- Needed: 6,000 a year, one for each end of a servo motor's stator, preferably the same piece at both.
- Job: keep twelve tooth coils off the core's end face and off the frame, at 129 V and winding heat.
- Datum: the core's end face. Teeth are 5 mm wide, from radius 18 mm to a yoke at radius 30 mm.
- The core offers four 2 mm holes at radius 30.8 mm, behind every third tooth. At the rear end only, four bumps, 2 mm across and 0.3 mm high, stand behind the next teeth counter-clockwise.
- Each coil lies between radius 21 and 28.4 mm, and its top may reach 5.8 mm.
- At the rear, 24 terminal pins, 1.2 x 8 mm, stand over the teeth at radius 19.7 and 29.8 mm. Their wire wraps are 1.1 mm high.
- A ring-shaped circuit board, 35 to 66 mm across, lies at 8 mm and must go on one way only, with its socket under an opening in the frame.
- The frame's bore is 67 mm at its narrowest. At the front, the motor's flange closes it 12 mm from the core.

PBT with 30 % glass in a flame-retardant grade suits a thin, hot insulating part, and one mould serves both ends. The front piece simply leaves its pin holes empty, and its board pegs, which end at 11.5 mm, clear the flange by 0.5 mm.

A 2 mm floor covers yoke and teeth. On each tooth two cheeks rise to 6.5 mm and hold the coil, whose top is at 5.8 mm. The terminal pins press 4 mm into these cheeks. Above them 1.5 mm remains below the board for the wire wraps.

An outer wall, 1.2 mm thick and 65 mm across, stands between coils and frame and rises to 8 mm, where the board rests on it. Three pegs on this wall, at 30, 180 and 270 degrees, are unevenly spaced, so the board fits this piece only one way.

Underneath, four pegs locate the piece in the core, and four recesses 0.5 mm deep clear its bumps. Three pegs are 1.8 mm thick and the one at 75 degrees is 2.3 mm. Four like pegs, 90 degrees apart, would let the piece on the core four ways, and three of them carry the board's socket away from the frame's opening. The thick peg is 0.3 mm too big for the other three holes, so one way is left. The core's designer is asked to widen the hole at 75 degrees from 2 to 2.5 mm, right through the core. The mould must wait for this, as the thick peg does not enter a 2 mm hole. The front piece is turned over about the line through this peg, so the same hole serves both ends. The parting is on this flat side, and the walls taper by 1 degree.

The model, in build123d:

```python
"""End insulator. Two cheeks on each tooth hold the coil; at the rear they carry its terminals, and the wall carries the board."""

from math import cos, radians, sin, tan
from build123d import *

SEAT = 0.01  # the terminal holes are this much under the pins
SLOTS = 12
TOOTH_START = 75
YOKE_D = 60
TOOTH_W = 5
PEG_D, PEG_R, PEG_H = 2, 30.8, 1.5
KEY_PEG_D = 2.5  # the hole asked of the core at TOOTH_START, still 2 there; its thick peg lets the piece on one way only
INTERLOCK_D = 2
INTERLOCK_H = 0.3
INSULATOR_T, INSULATOR_H, INSULATOR_WALL, INSULATOR_D = 2, 8, 1.2, 65
CHEEK_T, CHEEK_H, TERMINAL_R, TERMINAL, TERMINAL_DEPTH = 2.4, 6.5, (19.7, 29.8), (1.2, 8), 4
BOARD_PEG, BOARD_PEG_R, BOARD_PEG_ANGLES = (1.6, 3.5), 31.1, (30, 180, 270)  # unevenly spaced, so that the board goes on one way only


def polar(r, angle):
    return r * cos(radians(angle)), r * sin(radians(angle))


def circle_of(r, count, start=0):
    return [polar(r, start + 360 * k / count) for k in range(count)]


def half_section(outside, inside=None):
    """The section between two turned contours, to revolve about z; without the inner one it reaches the axis."""
    inside = inside or [(0, outside[0][1]), (0, outside[-1][1])]
    with BuildSketch(Plane.XZ) as section:
        with BuildLine():
            Polyline([(d / 2, z) for d, z in outside + inside[::-1]], close=True)
        make_face()
    return section.sketch


def spots(points, d, z=0):
    with BuildSketch(Plane.XY.offset(z)) as circles:
        with Locations(points):
            Circle(d / 2)
    return circles.sketch


PEGS = circle_of(PEG_R, 4, TOOTH_START)
STATOR_INTERLOCKS = circle_of(PEG_R, 4, TOOTH_START + 360 / SLOTS)
BOARD_PEGS = [polar(BOARD_PEG_R, a) for a in BOARD_PEG_ANGLES]
TOOTH_ANGLES = [TOOTH_START + 360 * k / SLOTS for k in range(SLOTS)]
TERMINALS = [polar(r, a) for a in TOOTH_ANGLES for r in TERMINAL_R]

inner, outer = (r - CHEEK_T / 2 for r in TERMINAL_R)
wall = INSULATOR_D - 2 * INSULATOR_WALL
lean = (INSULATOR_H - INSULATOR_T) * tan(radians(1)) * 2
outward = (Align.MIN, Align.CENTER)
with BuildPart() as insulator:
    with BuildSketch():
        Circle(INSULATOR_D / 2)
        Circle(YOKE_D / 2, mode=Mode.SUBTRACT)
        with PolarLocations(inner, SLOTS, TOOTH_START):
            Rectangle(wall / 2 - inner, TOOTH_W, align=outward)
    extrude(amount=INSULATOR_T)
    revolve(half_section([(INSULATOR_D, INSULATOR_T), (INSULATOR_D - lean, INSULATOR_H)], [(wall, INSULATOR_T), (wall + lean, INSULATOR_H)]), Axis.Z)
    with BuildSketch(Plane.XY.offset(INSULATOR_T)):
        for r, thickness in ((inner, CHEEK_T), (outer, wall / 2 + 0.5 - outer)):
            with PolarLocations(r, SLOTS, TOOTH_START):
                Rectangle(thickness, TOOTH_W, align=outward)
    extrude(amount=CHEEK_H - INSULATOR_T, taper=1)
    with BuildSketch(Plane.XY.offset(INSULATOR_T)):
        with Locations([Rot(0, 0, a) * Pos(BOARD_PEG_R, 0) for a in BOARD_PEG_ANGLES]):
            Rectangle(BOARD_PEG[0] + 0.5, 3)
    extrude(amount=INSULATOR_H - INSULATOR_T, taper=1)
    extrude(spots(BOARD_PEGS, BOARD_PEG[0], INSULATOR_H), BOARD_PEG[1], taper=1)
    extrude(spots(PEGS[1:], PEG_D - 0.2), -PEG_H)
    extrude(spots(PEGS[:1], KEY_PEG_D - 0.2), -PEG_H)
    extrude(spots(STATOR_INTERLOCKS, INTERLOCK_D + 0.3), INTERLOCK_H + 0.2, mode=Mode.SUBTRACT)
    extrude(spots(TERMINALS, TERMINAL[0] - SEAT, CHEEK_H), -TERMINAL_DEPTH, mode=Mode.SUBTRACT)  # the pins' knurls cut their own way

result = insulator.part
```
